A gear's input hub, 31.4 mm outside with a 19 mm keyed bore, has to be held on the end of a motor shaft that turns at 3,125 rpm in grease. The shaft stops 0.5 mm inside the hub's end face and has an M6 thread, whose cap screw is set to 3 kN; thrust on the hub reaches 300 N either way, and the nearest screw heads beyond, on a 40 mm circle, are 9 mm from the hub's face. We need 500 of these retaining pieces a year.

The piece must press on the hub and not on the shaft, so it has to bridge the 19 mm bore. A plain washer does that. It is laser cut from C45 and tumbled, since a loose burr would end up in the gear's grease.

At 25 mm across it bears on a 3 mm wide ring of the hub, about 200 mm², or 15 MPa at 3 kN. The hole is 6.6 mm for the M6 screw.

Thickness follows from bending between screw head and hub. The moment is 3,000 / π x 6.9 mm = 6.6 N m, and the section through the hole, 18.4 x 3.04 mm, sees about 230 MPa. That is within C45's yield, so the washer doesn't dish into the 0.5 mm gap. With the 6 mm screw head the stack ends 9 mm out, and the head lies inside the ring of neighbouring screws.

The part in FreeCAD (millimetres):

```python
"""Shoulder end washer."""

import FreeCAD as App
import Part
from FreeCAD import Vector

CLEAR = {3: 3.4, 4: 4.5, 5: 5.5, 6: 6.6, 10: 11}

WASHER_T = 3.04
screw = 6
shaft = 19

washer = Part.makeCylinder(shaft / 2 + 3, WASHER_T)
hole = Part.makeCylinder(CLEAR[screw] / 2, WASHER_T + 2, Vector(0, 0, -1))
washer = washer.cut(hole)

result = washer
Part.show(result)
```
